A small robot's shoulder turns on a hollow column, on two rows of loose balls. This part closes the upper row and sets the play of both. All heights are measured down from the column's top face. The column has an M33 x 1.5 outside thread reaching 14 mm down. The upper row has 24 balls of 5 mm, centred 9 mm down on a radius of 20.6 mm. The turning outer ring holds them from outside and below; its top face is 7 mm down, with a 46.3 mm mouth. The part must hold the balls from inside and above. It sees a tilting moment of about 3.5 N m at under 4 rpm, in grease, indoors. Cables come over the column's top, so nothing may stand above it. The setting is made from above by hand and must then stay put. We need 100 a year.

The moment over the 41.2 mm ball circle is 3.5 / 0.0412 = 85 N at one side, carried by a few small balls. The track must therefore be hard. I turn the ring from 16MnCr5, cutting thread and track in one setting so that they run true, then case-harden and grind the track. The thread is kept soft.

The track is a 2.53 mm radius in the corner between a 36.1 mm neck and a 48 mm flange, slightly larger than the ball's 2.5 mm. The flange covers the 46.3 mm mouth and clears the turning ring's top face by 0.5 mm, which helps keep dirt out. The ring is 10 mm high and finishes flush with the column.

Two 3 mm holes in the top take a pin spanner. An M3 x 6 set screw through the flange's side locks the setting against the column. It has a brass tip: a bare steel point would bruise the column's thread, and the ring would bind when it is next set. The wall is 7.5 mm thick there, so the tightened screw lies 1.5 mm under the flange's rim.

The model, in FreeCAD:

```python
"""Adjusting ring. Z runs up, and the column's top face lies at Z = 148."""

import math

import FreeCAD as App
import Part
from FreeCAD import Vector

LEAD_IN = 0.3
COLUMN_THREAD = 33
COLUMN_TOP = 148
BALL_D = 5
TRACK_R = 20.6
UPPER_TRACK = 139
RACE_R = BALL_D / 2 + 0.03
ADJUSTER_D, ADJUSTER_LOCK_Z, ADJUSTER_HOLE_R = 48, 144.8, 20.5


stock = 0

race = RACE_R - stock
cone = 2 * (TRACK_R - race)
bore_r, cone_r, outer_r = COLUMN_THREAD / 2, cone / 2, ADJUSTER_D / 2
bottom = UPPER_TRACK - 1

# Half section, from the outer end of the ball race round to its inner end
points = [
    (TRACK_R, UPPER_TRACK + race),
    (outer_r, UPPER_TRACK + race),
    (outer_r, COLUMN_TOP - LEAD_IN),
    (outer_r - LEAD_IN, COLUMN_TOP),
    (bore_r + LEAD_IN, COLUMN_TOP),
    (bore_r, COLUMN_TOP - LEAD_IN),
    (bore_r, bottom + LEAD_IN),
    (bore_r + LEAD_IN, bottom),
    (cone_r - LEAD_IN, bottom),
    (cone_r, bottom + LEAD_IN),
    (cone_r, UPPER_TRACK),
]
points = [Vector(r, 0, z) for r, z in points]
middle = Vector(TRACK_R - race * math.sqrt(0.5), 0, UPPER_TRACK + race * math.sqrt(0.5))
race_arc = Part.Arc(points[-1], middle, points[0]).toShape()
section = Part.Face(Part.Wire(Part.makePolygon(points).Edges + [race_arc]))
ring = section.revolve(Vector(0, 0, 0), Vector(0, 0, 1), 360)

holes = []
for angle in (45, 225):  # for a pin spanner
    a = math.radians(angle)
    base = Vector(ADJUSTER_HOLE_R * math.cos(a), ADJUSTER_HOLE_R * math.sin(a), COLUMN_TOP - 3)
    holes.append(Part.makeCylinder(1.5, 3, base))

# M3 x 6 set screw with a brass tip; the cutter starts 1 mm outside the ring
holes.append(Part.makeCylinder(1.5, 10 + 1, Vector(0, outer_r + 1, ADJUSTER_LOCK_Z), Vector(0, -1, 0)))

result = ring.cut(holes)
Part.show(result)
```
